Each control station has seven operators pushed through its panel from the front, and each needs a nut behind the panel that holds it down on its rubber seal, tightened by hand on the bench: 210,000 a year. The operator has an M22 × 1 thread that stands at least 6.3 mm out of the panel's back, and beside it a key reaching 12.7 mm from the axis, which ends 0.5 mm short of that back but would stand out of it in a panel up to 2 mm thinner; the panel's notch for the key reaches 12.9 mm, and the next operator is 30 mm away. Pushes and twists on the operator go straight into the panel, and the nut sits near 230 V wiring at -25 to +40 °C, made by a moulder whose tools form threads of 0.75 mm pitch or coarser.

A 1 mm pitch is within what the maker's tools can form, so the nut is moulded complete with its thread, on a core that unscrews. The material is flame-retardant glass-filled nylon.

It is 6 mm high, which the 6.3 mm of free thread allows. The first 1.5 mm are bored out to a radius of 12.95 mm, so that the key can stand out of a thinner panel without stopping the nut. With the 0.5 mm by which the key is short, that gives 2 mm of take-up. The other 4.5 mm carry the thread.

A flange 3 mm thick and 28.4 mm across bears on the panel outside the notch, on π × (14.2² - 12.95²) = 107 mm². At 30 mm pitch it leaves 1.6 mm to the next nut. Twelve ribs down the outside give fingers or a ribbed socket a hold, and they stay within the flange's diameter.

The model, in build123d:

```python
"""Ring nut."""

from build123d import *

SHANK_R = 11
KEY_R = 12.7
NUT_R = 13
NUT_H = 6
NUT_RELIEF = 1.5
NUT_RIBS = 12
BEZEL_R = 14.2
DOWN = (Align.CENTER, Align.CENTER, Align.MAX)

with BuildPart() as nut:
    Cylinder(BEZEL_R, 2 * NUT_RELIEF, align=DOWN)
    Cone(NUT_R, NUT_R + 0.1, NUT_H, align=DOWN)
    with PolarLocations(NUT_R, NUT_RIBS):
        Cone(1, 1.1, NUT_H, align=DOWN)
    CounterBoreHole(SHANK_R, KEY_R + 0.25, NUT_RELIEF)

result = nut.part
```
